Two equal links, one on each side of a lifting arm, keep a camera head level as the arm rises; 200 are needed a year. Each joins two pivots 512 mm apart, which carry flanged bushes of 12 mm outside diameter for an eye 12 mm thick. Each pivot's shoulder is 13.2 mm long and takes the eye and the bush's 0.9 mm flange. In the link's own plane lies an obstacle: another bar's eye, of 9.5 mm radius, whose centre wanders between 204 and 244 mm from the lower pivot and 7 to 21 mm above the line between the pivots, while the bar itself sweeps the space below that eye. One link may have to carry the head's whole tilting moment, 300 N along the line of the pivots. It works in sewage and grit and is hosed down.

The moving bar blocks the straight way and everything below it, so the link has to arch over. Its centreline rises 56 mm at mid-length and the band is 18 mm deep, so the lower edge stands at 47 mm. The obstacle reaches 31 mm, which leaves 16 mm.

The arch turns the 300 N into bending: 300 × 56 = 16.8 N m at the middle. On a 12 × 18 mm section that is 26 MPa, far below the yield of 304.

A flat outline in 12 mm plate suits laser cutting. 304 needs no coat that grit could wear through. The eyes are 23 mm across, which leaves 5.5 mm round the bushes. Their 12 mm bores are drilled and reamed in a jig after cutting, because both links must have the same length or the head would twist. In the same jig each eye is faced to 12 mm on the side away from the bush's flange: the pivot leaves only 13.2 − 12 − 0.9 = 0.3 mm of play, and rolled plate can be over its nominal thickness by more than that.

The model, in CadQuery:

```python
"""Bowed link."""

import cadquery as cq

LINK_T = 12
ARM = 512
BOW = 56
BOW_DEPTH = 18

ENDS = [(0, 0), (ARM, 0)]

# Half the band's depth, resolved square to the arc at its ends
bow_radius = ((ARM / 2) ** 2 + BOW**2) / (2 * BOW)
half = BOW_DEPTH / 2
dx = half * (ARM / 2) / bow_radius
dy = half * (bow_radius - BOW) / bow_radius

eyes = cq.Workplane("XY").pushPoints(ENDS).circle(11.5).extrude(LINK_T)

link = (
    cq.Workplane("XY")
    .moveTo(-dx, dy)
    .threePointArc((ARM / 2, BOW + half), (ARM + dx, dy))
    .lineTo(ARM - dx, -dy)
    .threePointArc((ARM / 2, BOW - half), (dx, -dy))
    .close()
    .extrude(LINK_T)
    .union(eyes)
)

holes = cq.Workplane("XY").pushPoints(ENDS).circle(12 / 2).extrude(LINK_T)

result = link.cut(holes)
```
